The curved plastic nose of a cleaning robot is its bumper. A carrier inside joins it to two sliding pins. x is forward from the front ends of the pins' shoulders, y from the midline, z from the floor.

- Pins: shoulder screws, 8 mm, with M6 threads that run on forward for 11 mm, at y ±107, z 145. The shoulders must seat square. Each thread goes into an M6 nut, 5.2 mm high, that is welded to the carrier's front.
- Springs, 14 mm outside, push forward round the pins.
- Switch plungers, 3 mm thick, end at y ±107, z 168, x -0.5, and are pushed back from there.
- After 8 mm of travel the carrier meets guide blocks that cover y ±94 to ±120, z 125 to 165.
- Bumper: its inner face is an arc of radius 617 mm about x -595, smooth from z 123 to 225. It is to be bonded.
- A touch takes about 20 N. If the stop fails, the wheels push with 420 N, shared by both blocks.
- Splash water; 300 a year.

One strip has to reach from the pins out to the curved shell, so I cut and bend it from 3 mm steel DC01 and powder coat it.

The middle is a flat 303 mm long, with its rear face at x 0 for shoulders and springs, 0.5 mm ahead of the plungers. Each end is bent back by about 16° into a wing of 31 mm. Both ends of a wing lie 0.1 mm inside the shell's arc, and between them the gap grows by only 0.2 mm, which suits an adhesive.

It reaches from z 125 to 178, which covers the plungers and stays on the smooth part of the shell. Holes of 6.1 mm pass the threads but not the 8 mm shoulders. The nuts, which the model leaves out, are welded on before coating, as no spanner reaches them once the shell is bonded on. Powder 0.08 mm thick would narrow the holes to 5.94 mm, where an M6 thread of up to 5.97 mm can jam, and would lie under the shoulders. So the holes, the nuts' threads and the shoulders' seats are masked.

If the wheels push on, 210 N acts on a wing 46 mm outside its block. The strip is weakest across a pin's hole, where 46.9 of its 53 mm are left: 9,700 / (46.9 × 3² / 6) = 138 MPa, only just under the 140 MPa at which the softest DC01 yields. All 420 N on one wing makes up to 276 MPa, which may bend it for good.

The model, in build123d:

```python
"""Bumper carrier. Here x runs forward from the robot's rear, so that the brief's x 0 is at 659; y and z are the brief's.

The sizes and the table of screws are the whole robot's; of the screws, only the row "guide pin" makes holes here.
"""

import math
from collections import namedtuple
from build123d import *

SIDES = {"left": 1, "right": -1}
UP, DOWN, FORE, AFT, LEFT, RIGHT = (0, 0, 1), (0, 0, -1), (1, 0, 0), (-1, 0, 0), (0, 1, 0), (0, -1, 0)
CUT = Mode.SUBTRACT
WALL = 3
Plan = namedtuple("Plan", "half rear nose bow corner heel")  # half width, rear x, nose x, radii of nose, front and rear corners
SKIRT_PLAN = Plan(250, 0, 684, 620, 55, 20)
FUSE_HATCH = (384, 492, 58, 12)
HATCH_FOAM = 3
SHOULDER = 582
TOP = 600
LID_FACE = 1138
FACE = Plane((600, 0, LID_FACE - 600), x_dir=LEFT, z_dir=(1, 0, 1))  # middle of the screen
WAIST_Y = 236
WAIST_X = 16
NOTCH_Y, NOTCH_X, NOTCH_ANGLE = 50, 590, 9
BAND_END = (631.4, NOTCH_Y)
BAND_KNEE = (BAND_END[0] - 93 * math.sin(math.radians(NOTCH_ANGLE)), NOTCH_Y + 93 * math.cos(math.radians(NOTCH_ANGLE)), 370)
SLOT_Z = 240
SLOT_TOP = 289
HINGE_X = 15.5
HINGE_Y = 120
HINGE_Z = 588.5
LEAF_T = 2.5
FLAP_BOLTS = [(x, y) for x in (39, 65) for y in (-11, 11)]
CHECK_Y = -52
CHECK_Z = 564
LIP_Z = 122
REAR_LIP_Y = 160
LIP_X = {"left": (70, 320, 518), "right": (320, 518)}
SKIRT_BLOCK = (12, 20, 16)
PLATE, SHEET = 3, 2
BASE_Z = 70
SHELF_Z = 190
BASE_TOP, SHELF_TOP, NOSE_TOP = BASE_Z + PLATE, SHELF_Z + SHEET, SLOT_TOP + SHEET
RAIL_FOOT_Y = 104
RAIL_TOP_Y = 146
REAR_X = WAIST_X + WALL
BULKHEAD_X = 340
NOSE_POST, FLOOR_POSTS = (520, 42), ((632, 48), (500, 190))
STRAP_X = 450
AXLE_X = 390
TYRE_R = 86
ARM_Y = 145
CAP_H = 20.5
CAP_BOLTS = 19
CASTERS = {"front": (560, 0), "left": (58, 181), "right": (58, -181)}
CASTER_HOLES = 25
BRUSH_X, BRUSH_Y, POD_Z, POD_BOLTS, HUB_Z = 603, 165, 42, 35.5, 22
GUIDE_X, GUIDE_Y, GUIDE_Z, GUIDE, BUMPER_TRAVEL = 579, 107, 145, (72, 26, 40), 8
GUIDE_BOLTS = ((28, 13.5), (28, -13.5))
SWITCH_X = 63
SWITCH_HOLES = 4.75
SWITCH_H = 6.4
CARRIER_X = GUIDE_X + GUIDE[0] + BUMPER_TRAVEL
ROLLER_X = 178
ROLLER_R = 37
DECK_Y = 200
DECK_TOP = 84
COVER_Y = 229
MOTOR_Z = ROLLER_R + 81
NEMA_23 = 47.14
HOUSING_BOLTS = 19
COVER_BOLTS = ((120, 68), (120, 90), (206.5, 73))
GUARD_CLIPS = (93, 207)
GUARD_Z = 26
BAR_X = 120
BAR_Y = -PLATE / 2
BAR = (20, 400, 28)
FLANGE_Z, BLADE_BOLTS, BLADE_Z = 51.5, (-170, -60, 60, 170), 31  # underside of the housing's flange over the bar
NOZZLE_POST = 46
POST = (7.1, 25)
WASHER = (9, 4.3, 0.8)
DRIP_X = 152
DRIP_TUBE = (10, 2)
DRIP_Z = DECK_TOP - SHEET - DRIP_TUBE[0] / 2
LIFT = 25
LINK_L = 115
EAR_X = 195
EAR_Y = 95
EAR_Z = (106, 146)
LINK_SLOPE = math.degrees(math.asin(LIFT / 2 / LINK_L))
HANGER_X = EAR_X + LINK_L * math.cos(math.radians(LINK_SLOPE))
RAM_X = 232
RAM_Z = 130
TRUNNION_Z = 310
CHEEK_Y = -21
TANKS = {"clean": (43, 333, -224, -34), "recovery": (52, 332, 34, 212)}  # from x, to x, from y, to y
TANK_TOP = SHELF_TOP + 360
TANK_Y = {name: (y0 + y1) / 2 for name, (x0, x1, y0, y1) in TANKS.items()}
TANK_FEET = ((86, 182), (298, 182), (200, 64))
HANDLE_X, HANDLE_SPAN, HANDLE_BOSS_H, HANDLE_T = 226, 120, 9, 5
FAN_AT = (110, 74)
FAN_BOLTS = 50
FAN_EARS = (0, 135, 225)
SPINE_BOLTS = (14, 424)
CLAMP_Z = 566
WATER_Y = -TANK_FEET[2][1]
VALVE_X = 130
PUMP_X = 62
LIDAR_X = 610
DEPTH_Z = 324
CLIFFS, CLIFF_BOLTS = {"front": (630, 55, 0), "side": (545, 208, 90), "rear": (38, 229, 90)}, 16  # x, y, turn: ahead of the front caster, of each wheel, and outside each rear caster
FUSE_Z, FUSE_SHELF = 502, (506, -60, 66, 36)  # its top, just under the hood's hatch; to x, from y, to y, depth of its gussets
BUS_AT, FUSE_AT, CONTACTORS, COMPUTER_AT = (435, -42), (478, 25), ((394, 25), (436, 25)), (490, -140)
BOX = (368, 560, -34, 200, 72)  # electronics cover: from x, to x, from y, to y, height
BOARD_Z, BOARD_T, BOARD_INSET = SLOT_TOP + 8, 1.6, 5
BOARDS = {"power": ((412, 110), (72, 160)), "control": ((503, 110), (102, 160))}  # middle, size


def circle_of(centre, radius, angles):
    return [(centre[0] + radius * math.cos(math.radians(a)), centre[1] + radius * math.sin(math.radians(a))) for a in angles]


def square_of(centre, half_u, half_v):
    return [(centre[0] + u, centre[1] + v) for u in (-half_u, half_u) for v in (-half_v, half_v)]


def board_holes(name):
    middle, size = BOARDS[name]
    return square_of(middle, size[0] / 2 - BOARD_INSET, size[1] / 2 - BOARD_INSET)


Row = namedtuple("Row", "kind body places")


def row(kind, way, seats, body="frame", pair=False):
    """Screws of one kind whose heads face this way. pair: and their mirror images on the other side."""
    places = [(tuple(seat), tuple(way)) for seat in seats]
    places += [((x, -y, z), (u, -v, w)) for (x, y, z), (u, v, w) in places if pair]
    return Row(kind, body, [Plane(seat, z_dir=way).location for seat, way in places])


def at_z(z, points):
    return [(x, y, z) for x, y in points]


def at_y(y, points):
    return [(x, y, z) for x, z in points]


M3X8, M3X10, M4X6, M4X8, M4X10, M4X12, M5X10, M5X12 = (f"ISO7380 {size}" for size in ("M3x8", "M3x10", "M4x6", "M4x8", "M4x10", "M4x12", "M5x10", "M5x12"))
M4X30, M5X35, M6X30, STUD = "ISO4762 M4x30", "ISO4762 M5x35", "ISO4762 M6x30", "STUD M4x15"
ST22, ST29, ST35 = "TAPPING 2.2x13", "TAPPING 2.9x9.5", "TAPPING 3.5x13"
THUMB = "KNURLED M4x30"
PIN10, PIN40, PIN80 = (f"ISO7379 shoulder screw 8x{length} M6" for length in (10, 40, 80))
BLOCK_Y = SKIRT_PLAN.half - WALL - SKIRT_BLOCK[0] / 2
HATCH_Z = SHOULDER + HATCH_FOAM - 1  # its screws squeeze the foam by a third
WING = Plane((*BAND_END, 0), x_dir=Vector(BAND_KNEE[:2]) - Vector(BAND_END), z_dir=Vector(1, 0, 0).rotate(Axis.Z, NOTCH_ANGLE))
SCREWS = {
    "rail foot": row(M5X10, UP, at_z(BASE_TOP + PLATE, [(x, RAIL_FOOT_Y) for x in (349, 505, 615)]), pair=True),
    "strap": row(M5X12, UP, [(STRAP_X, RAIL_FOOT_Y, BASE_TOP + PLATE + SHEET)], pair=True),
    "hanger": row(M5X10, UP, [(309, 55, BASE_TOP + PLATE)], pair=True),
    "battery tray": row(M5X10, DOWN, at_z(BASE_Z - SHEET, [(x, 88) for x in (323, 487)]), pair=True),
    **{f"{name} caster": row(M5X10 if name == "front" else M5X12, DOWN, at_z(BASE_Z - 3, square_of(at, CASTER_HOLES, CASTER_HOLES))) for name, at in CASTERS.items()},
    "skirt rail": row(M5X10, UP, at_z(BASE_TOP + PLATE, [(502, y) for y in (180, 212)]), pair=True),
    "pod": row(ST35, UP, at_z(BASE_TOP, circle_of((BRUSH_X, BRUSH_Y), POD_BOLTS, (90, 180, 270))), pair=True),
    **{f"{name} cliff": row(M3X8, UP, at_z(BASE_TOP + 3, circle_of((x, y), CLIFF_BOLTS, (turn + 90, turn + 270))), pair=True) for name, (x, y, turn) in CLIFFS.items()},
    "bus": row(M4X10, UP, at_z(FUSE_Z + 3, circle_of(BUS_AT, 62, (0, 180)))),
    "fuse": row(M4X10, UP, at_z(FUSE_Z + 3, [foot for at in (FUSE_AT, *CONTACTORS) for foot in circle_of(at, 29, (90, 270))])),
    "fuse shelf": row(STUD, AFT, [(BULKHEAD_X - SHEET, y, FUSE_Z + 16) for y in (FUSE_SHELF[1] + 18, FUSE_SHELF[2] - 18)]),
    "check": row(STUD, FORE, [(BULKHEAD_X, CHECK_Y, CHECK_Z)]),
    "guide": row(M5X35, RIGHT, [(GUIDE_X + dx, GUIDE_Y - GUIDE[1] / 2, GUIDE_Z + dz) for dx, dz in GUIDE_BOLTS], pair=True),
    "guide pin": row(PIN80, AFT, [(GUIDE_X, GUIDE_Y, GUIDE_Z)], "bumper", pair=True),
    "shelf": row(M5X10, UP, at_z(SHELF_TOP, [(x, RAIL_TOP_Y) for x in (440, 600)]), pair=True),
    "spring seat": row(M5X10, UP, [(AXLE_X, ARM_Y, SHELF_TOP)], pair=True),
    "rear wall": row(M5X10, UP, [(33, RAIL_TOP_Y, SHELF_TOP + SHEET)], pair=True),
    "bulkhead": row(M5X10, UP, [(353, RAIL_TOP_Y, SHELF_TOP + SHEET)], pair=True),
    "post foot": row(M5X10, DOWN, at_z(SHELF_Z, [NOSE_POST]), pair=True),
    "post head": row(M5X10, UP, at_z(NOSE_TOP, [NOSE_POST]), pair=True),
    "floor foot": row(M4X8, DOWN, at_z(SHELF_Z, FLOOR_POSTS), pair=True),
    "floor head": row(M4X10, UP, at_z(SLOT_Z, FLOOR_POSTS), pair=True),
    "lidar": row(M3X8, DOWN, at_z(SHELF_Z, square_of((LIDAR_X, 0), 22, 22))),
    "fan": row(STUD, UP, at_z(SHELF_TOP, circle_of(FAN_AT, FAN_BOLTS, FAN_EARS))),
    "pump": row(STUD, UP, [(PUMP_X + dx, WATER_Y + 30, SHELF_TOP) for dx in (-23, 23)]),
    "valve": row(STUD, UP, [(VALVE_X, WATER_Y + dy, SHELF_TOP) for dy in (-19, 19)]),
    "guide rear": row(STUD, AFT, [(REAR_X, *SPINE_BOLTS)], pair=True),
    "guide front": row(M4X8, FORE, [(BULKHEAD_X, *SPINE_BOLTS)], pair=True),
    "clamp": row(STUD, FORE, [(BULKHEAD_X, TANK_Y["clean"] + dy, CLAMP_Z) for dy in (-25, 25)]),
    "handle": row(M5X12, UP, [(HANDLE_X, TANK_Y["recovery"] + s * HANDLE_SPAN / 2, TANK_TOP + HANDLE_BOSS_H + HANDLE_T) for s in (1, -1)], "recovery"),
    "cheek": row(M4X8, UP, at_z(SHELF_TOP + PLATE, [(x, 2) for x in (276, 318)])),
    "trunnion": row(PIN40, LEFT, [(RAM_X, CHEEK_Y + 40, TRUNNION_Z)]),
    "ram pin": row(PIN10, RIGHT, [(RAM_X, -17, RAM_Z)], "ram"),
    "hanger pin": row(PIN10, RIGHT, [(HANGER_X, EAR_Y - 10, z + LIFT / 2) for z in EAR_Z], pair=True),
    "ear pin": row(PIN10, RIGHT, [(EAR_X, EAR_Y - 10, z) for z in EAR_Z], "deck", pair=True),
    "nose": row(M4X6, FORE, [(BULKHEAD_X + SHEET, y, 308) for y in (60, 180)], pair=True),
    "niche": row(STUD, DOWN, [(574, 25, SLOT_TOP)], pair=True),
    "depth camera": row(M3X8, AFT, [(NOTCH_X - SHEET, 22.5, DEPTH_Z)], pair=True),
    "computer": row(STUD, DOWN, at_z(SLOT_TOP, square_of(COMPUTER_AT, 71, 45))),
    "board": row(M3X8, UP, at_z(BOARD_Z + BOARD_T, board_holes("power") + board_holes("control"))),
    "box": row(STUD, DOWN, at_z(SLOT_TOP, [(x, y) for x in (395, 475) for y in (BOX[2] - 12, BOX[3] + 12)])),
    "waist foot": row(M4X8, LEFT, at_y(WAIST_Y, [(x, 154) for x in (100, 330, 490)]), pair=True),
    "waist head": row(M4X8, LEFT, [(325, WAIST_Y, 462)], pair=True),
    "band": row(M4X8, LEFT, at_y(WAIST_Y, [(x, 369) for x in (485, 520)]), pair=True),
    "band end": row(M4X8, WING.z_dir, [WING.origin + WING.x_dir * 17 + Vector(0, 0, 369)], pair=True),
    "waist lap": row(M4X8, AFT, [(WAIST_X, 205, z) for z in (225, 425)], pair=True),
    "rear panel": row(M4X8, AFT, [(WAIST_X, 180, z) for z in (225, 425)], pair=True),
    **{f"{name} skirt": row(ST35, DOWN, [(x, s * BLOCK_Y, LIP_Z) for x in LIP_X[name]]) for name, s in SIDES.items()},
    "rear skirt": row(ST35, DOWN, [(WALL + SKIRT_BLOCK[0] / 2, REAR_LIP_Y, LIP_Z)], pair=True),
    "hood front": row(M4X12, UP, [(354, 208, SHOULDER)], pair=True),
    "hood rear": row(M4X12, UP, [(33, 196, SHOULDER)], pair=True),
    "hatch": row(ST35, UP, at_z(HATCH_Z + SHEET, [(FUSE_HATCH[0] - 7, 35), (sum(FUSE_HATCH[:2]) / 2, FUSE_HATCH[2] + 7), (FUSE_HATCH[1] + 7, 35)]), pair=True),
    "hinge": row(M4X8, AFT, [(REAR_X - LEAF_T, HINGE_Y + dy, HINGE_Z - 29) for dy in (-11, 11)], pair=True),
    **{f"{name} flap": row(STUD, UP, [(HINGE_X + x, s * HINGE_Y + y, TOP - WALL) for x, y in FLAP_BOLTS], "lid") for name, s in SIDES.items()},
    "screen": row(M3X8, -FACE.z_dir, [FACE.from_local_coords((60, 0, -16.5))], "lid", pair=True),
    "nozzle": row(M4X8, UP, [(BAR_X, BAR_Y + s * NOZZLE_POST, FLANGE_Z + POST[1] + WASHER[2]) for s in (1, -1)], "deck"),
    "flush plug": row(M5X10, RIGHT, [(DRIP_X, -DECK_Y - PLATE - 1, DRIP_Z)], "deck"),
    "front blade": row(M3X10, FORE, [(BAR_X + BAR[0] / 2 + 3.5, BAR_Y + y, BLADE_Z) for y in BLADE_BOLTS], "squeegee"),
    "rear blade": row(M3X10, AFT, [(BAR_X - BAR[0] / 2 - 3.5, BAR_Y + y, BLADE_Z) for y in BLADE_BOLTS], "squeegee"),
    "roller motor": row(M4X8, LEFT, at_y(DECK_Y + PLATE, square_of((ROLLER_X, MOTOR_Z), NEMA_23 / 2, NEMA_23 / 2)), "deck"),
    "drive housing": row(M4X12, LEFT, at_y(DECK_Y + PLATE, circle_of((ROLLER_X, ROLLER_R), HOUSING_BOLTS, (90, 210, 330))), "deck"),
    "idler housing": row(M4X12, RIGHT, at_y(-DECK_Y - 2 * PLATE, circle_of((ROLLER_X, ROLLER_R), HOUSING_BOLTS, (90, 210, 330))), "deck"),
    "idler shaft": row(M5X10, RIGHT, [(ROLLER_X, -DECK_Y - PLATE - 1.2, ROLLER_R)], "roller"),
}
for name, s in SIDES.items():
    SCREWS[f"{name} cap"] = row(M6X30, DOWN, [(AXLE_X + dx, s * ARM_Y, TYRE_R + 6 - CAP_H) for dx in (-CAP_BOLTS, CAP_BOLTS)], f"{name} arm")
    SCREWS[f"{name} gearmotor"] = row(M3X8, DOWN, at_z(POD_Z, circle_of((BRUSH_X, s * BRUSH_Y), 14, (45, 135, 225, 315))))
    SCREWS[f"{name} hub"] = row(M3X10, DOWN, [(BRUSH_X, s * BRUSH_Y, HUB_Z)], f"{name} brush")
    SCREWS[f"{name} switch"] = row(ST22, UP, [(GUIDE_X + SWITCH_X, s * GUIDE_Y + dy, GUIDE_Z + GUIDE[2] / 2 + SWITCH_H) for dy in (-SWITCH_HOLES, SWITCH_HOLES)])
    SCREWS[f"{name} cover"] = row(M4X30 if s > 0 else THUMB, (0, s, 0), at_y(s * (COVER_Y - 5), COVER_BOLTS), "deck")
    SCREWS[f"{name} guard"] = row(ST29, (0, s, 0), at_y(s * (COVER_Y + 4), [(x, GUARD_Z + 15) for x in GUARD_CLIPS]), "deck")


def screw_size(kind):
    """Diameter and length under the head."""
    d, length = next(word for word in kind.split() if "x" in word).lstrip("M").split("x")
    return (6, float(length) + 11) if "shoulder" in kind else (float(d), float(length))


def screw_holes(names, diameter):
    for name in names:
        d, length = screw_size(SCREWS[name].kind)
        with Locations(*[place * Pos(0, 0, -length / 2) for place in SCREWS[name].places]):
            Cylinder(diameter(d) / 2, length + 2, mode=CUT)


def shoulder(*names):
    """Close holes, so that a shoulder screw's shoulder seats."""
    screw_holes(names, lambda d: d + 0.1)


def profile(*corners):
    """A closed outline through corners (u, v) or (u, v, radius)."""
    with BuildSketch() as sketch:
        with BuildLine():
            Polyline(*[corner[:2] for corner in corners], close=True)
        make_face()
        for u, v, radius in [corner for corner in corners if len(corner) > 2 and corner[2] > 0]:
            fillet(sketch.vertices().sort_by_distance((u, v, 0))[0], radius)
    return sketch.sketch


def mirrored(*half):
    """The corners of an outline that is symmetric about v = 0, from its upper half."""
    return (*half, *[(u, -v, *radius) for u, v, *radius in reversed(half)])


def turn_at(corners, k):
    before, after = Vector(corners[k][:2]) - Vector(corners[k - 1][:2]), Vector(corners[k + 1][:2]) - Vector(corners[k][:2])
    return math.copysign(1, before.cross(after).Z)


def shifted(corners, by):
    """The same run of corners, moved to its left."""
    runs = [(Vector(b[:2]) - Vector(a[:2])).normalized() for a, b in zip(corners, corners[1:])]
    normals = [Vector(-run.Y, run.X) for run in runs]
    out = []
    for k, corner in enumerate(corners):
        a, b = normals[max(k - 1, 0)], normals[min(k, len(runs) - 1)]
        point = Vector(corner[:2]) + (a + b) * (by / (1 + a.dot(b)))
        out.append((point.X, point.Y, *[radius - by * turn_at(corners, k) for radius in corner[2:]]))
    return out


def bent(t, *corners):
    """The section of a bent sheet that lies to the left of this run of corners. Inside radius t, unless a corner has its own."""
    face = [corner if len(corner) > 2 or k in (0, len(corners) - 1) else (*corner, t * (1.5 + turn_at(corners, k) / 2)) for k, corner in enumerate(corners)]
    return profile(*face, *reversed(shifted(face, t)))


def along_z(sketch, start, end, mode=Mode.ADD):
    """Extrudes a sketch drawn in (x, y)."""
    extrude(Plane.XY.offset(min(start, end)) * sketch, amount=abs(end - start), dir=UP, mode=mode)


bow, centre, front = SKIRT_PLAN.bow - WALL - 0.1, SKIRT_PLAN.nose - SKIRT_PLAN.bow, CARRIER_X + PLATE
knee = math.sqrt(bow ** 2 - (front - centre) ** 2)
tip = (centre + math.sqrt(bow ** 2 - (knee + 30) ** 2), knee + 30)
with BuildPart() as carrier:
    along_z(bent(PLATE, *reversed(mirrored(tip, (front, knee)))), 125, 178)
    shoulder("guide pin")

result = carrier.part
```
